The rearmost piece of a yellow deep-sea vehicle closes a pump chamber and rounds off the hull. It turns with an acetal nozzle ring 75 mm long, measured from the ring's front face. The ring's bore is 84 mm up to 60 mm and 106 mm from there to its end, where its outside radius is 63. The pump wheel inside ends at 33 mm. Four M4 × 70 screws on a 94 mm circle must clamp this piece and the ring to a gear wheel, whose threads start 3 mm behind the ring's front face. The pump presses on the lid with 0.3 bar. Nothing may stand more than 150 mm behind the ring's front face. It must hold no air at 6,000 m; two are made a year.

A solid body holds no air, and in ABS, at 1.05 kg/L, it weighs almost nothing in the sea. I turn it from bar and paint it yellow.

A plug of 83.9 mm reaches into the chamber and stops at 35 mm, 2 mm behind the pump wheel. With 0.1 mm of play in the ring's 84 mm bore, it also centres the piece. Behind it a 105.6 mm step enters the wider bore with 0.4 mm of play and rests on the shoulder at 60 mm. From the ring's edge, at radius 63, the dome runs on smoothly and ends at 135 mm.

The screws pass outside the plug. They lie in 8.5 mm counterbores drilled from the dome, with floors at 64 mm. Under each head are three stainless disc springs 8 × 4.2 × 0.3 in series, the lowest with its wide rim down, on a stainless washer 8 × 4.3 × 0.5. Tightened, springs and washer take up 1.6 mm, which puts 4.4 mm of each screw ahead of the ring's front face and 7.4 mm into the gear wheel's thread. The pump's 0.3 bar makes 166 N on the lid, or 42 N a screw.

With their heads straight on the plastic, the screws would lose their clamp at 6,000 m. Cold and pressure shrink the plastic by about 0.55% there, which takes 0.3 mm from the 61 mm between the counterbore's floor and the thread; the steel hardly shrinks, and tightening stretches it far less than that. The springs make up for it. Tightened by 0.56 mm, or 0.8 of a turn, they press with about 110 N. With 0.3 mm lost they still give some 60 N, against the pump's 42 N. The washer keeps the lowest spring's rim from digging into the ABS, and spreads the 110 N to about 3 MPa.

The model, in OpenSCAD:

```openscad
// Tail tip.

$fn = 192;

TAIL_BAND = 2830;
TIP_X = 2905;
TAIL_END = 2965;
TAIL_R = [[TIP_X, 63], [2935, 41], [2960, 13]];
VOLUTE_D = 84;
NOZZLE_PCD = 94;
PLUG_Z = 35;
LID_Z = 60;
LID_SCREW_Z = 64;
TIP_SPIGOT = 106;
CLEAR = 4.5;
HEAD = 7;
lead = 1;
eps = 0.01;

dome = [for (p = TAIL_R) [p[1], p[0] - TAIL_BAND]];
top = TAIL_END - TAIL_BAND;
rise = top - dome[2][1];
crown_r = (dome[2][0] ^ 2 + rise ^ 2) / (2 * rise);
plug_r = VOLUTE_D / 2 - 0.05;
spigot_r = TIP_SPIGOT / 2 - 0.2;

// Centre of the circle through three points.
function centre(a, b, c) =
    let (d = 2 * (a[0] * (b[1] - c[1]) + b[0] * (c[1] - a[1]) + c[0] * (a[1] - b[1])))
    [
        (a * a * (b[1] - c[1]) + b * b * (c[1] - a[1]) + c * c * (a[1] - b[1])) / d,
        (a * a * (c[0] - b[0]) + b * b * (a[0] - c[0]) + c * c * (b[0] - a[0])) / d
    ];

function angle(m, p) = atan2(p[1] - m[1], p[0] - m[0]);

// Points of an arc about m, without its start.
function arc(m, r, from, to, steps = 32) =
    [for (i = [1:steps]) let (t = from + (to - from) * i / steps) m + r * [cos(t), sin(t)]];

// The four screws that clamp lid and nozzle ring on the wheel lie in counterbores,
// with room for disc springs of 8 under their heads.
module counterbores(top) {
    for (k = [0:3])
        rotate([0, 0, 45 + k * 90])
            translate([NOZZLE_PCD / 2, 0, 0]) {
                translate([0, 0, LID_Z - 2])
                    cylinder(d = CLEAR, h = LID_SCREW_Z - LID_Z + 3);
                translate([0, 0, LID_SCREW_Z])
                    cylinder(d = HEAD + 1.5, h = top - LID_SCREW_Z + eps);
            }
}

module body() {
    flank = centre(dome[0], dome[1], dome[2]);
    crown = [0, top - crown_r];
    rotate_extrude()
        polygon(concat(
            [
                [0, PLUG_Z],
                [plug_r - lead, PLUG_Z],
                [plug_r, PLUG_Z + lead],
                [plug_r, LID_Z],
                [spigot_r - lead, LID_Z],
                [spigot_r, LID_Z + lead],
                [spigot_r, dome[0][1]],
                dome[0]
            ],
            arc(flank, norm(dome[0] - flank), angle(flank, dome[0]), angle(flank, dome[2])),
            arc(crown, crown_r, angle(crown, dome[2]), 90)
        ));
}

difference() {
    body();
    counterbores(top);
}
```
